- Keeps a sliding cleaning head in a floor robot until a button is pressed.
- Datum: the lever's pivot; x along the head's travel, z up. The head goes in toward +x, and a spring pushes it toward −x with 21 N.
- Pivot seats: two open-topped saddles, 3.2 mm wide, 2.4 thick, at y ±5.5. The deck, fitted after the lever, has a keeper over each, at z 1.6.
- The head's flat roof is at z −8.5, with a pocket about x 18, 7 mm wide in y and 2.2 mm deep. The head must latch by itself when pushed in.
- Button hole in the deck above: 16 mm across at x −18, its rim at z 9. A tank closes at z 9.5.
- Return spring: 6 mm outside, at x 10, from z −3 to a ceiling at z 5.5; 3.7 N.
- Fixed rest at z −4.5 below the spring, and a fixed stop at z −5 below the button, which ends the turn at 8 degrees.
- Finger force: about 3 N. Drips of detergent.
- 100,000 a year.

A seesaw turns a push on the button into a lift of the pawl. I mould lever, button, pivot and pawl as one piece in acetal, which slides well on the head and in the saddles.

Button and pawl are both 18 mm from the pivot. A turn of 8 degrees lifts the pawl about 2.6 mm, and it stands only 1.7 mm deep in the head. The spring at 10 mm asks 3.7 × 10 / 18 = 2.1 N of the finger at first.

The catch faces the head's push. It leans 25 degrees, square to the line from the pivot, so the 21 N passes through the pivot and cannot turn the pawl out. The lean also gives the push an upward part of 21 × tan 25° = 9.8 N, which would lift the trunnions out of their saddles; the deck's keepers hold them in. The opposite side of the pawl is sloped, so the entering head lifts it.

The catch must slide out under the head's push, 21 mm from the pivot. At a friction of 0.2 that adds 0.2 × 21 × 21 / 18 = 4.9 N, so the button takes about 7 N and misses the 3 N asked. More lean would let the head's push help the finger, but 3 N needs (7 − 3) × 18 = 72 N mm of help, and the return spring holds the pawl in with only 3.7 × 10 = 37 N mm. Friction would have to hold the rest, and detergent can take that away, so the catch stays square to the pivot.

The way round is for the user to push the head in by half a millimetre while pressing; it has 0.9 mm of room. That frees the catch and leaves only the return spring, which closes by 1.4 mm at 0.82 N/mm: (3.7 + 1.1) × 10 / 18 = 2.7 N at full turn. But it takes a second hand, which must push the head with more than 21 N. The lead engineer has to choose: allow 7 N on the button, or put this push in the instructions.

A cup takes the spring and lands on the rest. The hollow button is 14 mm across and ends at z 8.8, below the tank. The mould parts through the 3 mm trunnions.

CAD program (build123d, mm):

```python
"""Release lever."""

import math
from build123d import *

THIN = 2
DRAFT = 0.6
DECK = 54.5
HEAD_TOP = 38
RELEASE_X = -122
RELEASE_Z = 46.5
BUTTON_X = -140
PAWL_X = -104
RELEASE_CUP, PAWL_TIP, PAWL_LEAN = (-112, 42, 43.5), HEAD_TOP - 1.7, 25


def poly(*corners, on_axis=False):
    """Corners (x, y) or (x, y, radius). on_axis keeps corners at x = 0 there, for a section that is revolved."""
    points = [Vector(c[0], c[1]) for c in corners]
    turn = math.copysign(1, sum(a.cross(b).Z for a, b in zip(points, points[1:] + points[:1])))

    def wire(grow=0):
        runs = []
        for k, corner in enumerate(corners):
            before, after = (points[k] - points[k - 1]).normalized(), (points[(k + 1) % len(points)] - points[k]).normalized()
            out = Vector(before.Y + after.Y, -before.X - after.X) * turn / (1 + before.dot(after))
            at = points[k] + out * grow
            if on_axis and corner[0] == 0:
                at = Vector(0, at.Y)
            if len(corner) == 2:
                runs.append([at])
                continue
            radius = max(corner[2] + grow * turn * math.copysign(1, before.cross(after).Z), 0.2)
            half = math.acos(before.dot(after)) / 2
            reach = radius * math.tan(half)
            runs.append([at - before * reach, at + (after - before).normalized() * radius * (1 / math.cos(half) - 1), at + after * reach])
        edges = []
        for run, following in zip(runs, runs[1:] + runs[:1]):
            if len(run) == 3:
                edges.append(Edge.make_three_point_arc(*run))
            if (following[0] - run[-1]).length > 1e-6:
                edges.append(Edge.make_line(run[-1], following[0]))
        return Wire(edges)

    return wire


def rect(x0, x1, y0, y1, radius=0):
    return poly(*[(x, y, radius) if radius else (x, y) for x, y in ((x0, y0), (x1, y0), (x1, y1), (x0, y1))])


def disc(d, at=(0, 0)):
    return lambda grow=0: Wire.make_circle(d / 2 + grow, Plane((*at, 0)))


ALONG = Plane.XZ


def prism(outline, start, end, draft=DRAFT, grow=0, on=Plane.XY):
    first = outline(grow).moved(on.offset(start).location)
    if not draft:
        return Solid.extrude(Face(first), on.z_dir * (end - start))
    last = outline(grow - abs(end - start) * math.tan(math.radians(draft))).moved(on.offset(end).location)
    return Solid.make_loft([first, last], ruled=True)


def pad(outlines, start, end, draft=DRAFT, grow=0, on=Plane.XY, mode=Mode.ADD):
    add([prism(o, start, end, draft, grow, on) for o in (outlines if isinstance(outlines, list) else [outlines])], mode=mode)


def pocket(outlines, start, end, draft=DRAFT, grow=0, on=Plane.XY):
    pad(outlines, start, end, draft, grow, on, Mode.SUBTRACT)


button, pawl, top = BUTTON_X - RELEASE_X, PAWL_X - RELEASE_X, DECK + 0.8 - RELEASE_Z
cup, (foot, seat), tip = (RELEASE_CUP[0] - RELEASE_X, 0), [z - RELEASE_Z for z in RELEASE_CUP[1:]], PAWL_TIP - RELEASE_Z
with BuildPart() as part:
    pad(rect(button, pawl + 2, -4, 4), -1.5, 1.5, 0)
    pad(disc(14, (button, 0)), -1.5, top)
    pocket(disc(10.4, (button, 0)), -1.5, top - THIN)
    pad(disc(3), -6.8, 6.8, 0, on=ALONG)
    # The spring stands in a cup and presses it down on the fixed rest
    pad(disc(9.6, cup), 0, 1.5, 0)
    pad(disc(9.6, cup), 0, foot)
    pocket(disc(6.8, cup), seat, 1.5, -3)
    # The pawl has a lead-in for the head, and a catch that lies square to the pivot
    shape = poly((pawl - 2, 0), (pawl - 1.9, tip + 2.7), (pawl + 0.3, tip), (pawl + 0.9, tip), (pawl + 1.9, tip + 1 / math.tan(math.radians(PAWL_LEAN))), (pawl + 2, 0))
    add(prism(shape, -4, 4, 0, on=ALONG) & prism(rect(0, 30, -3, 3), 0, tip))

result = part.part
```
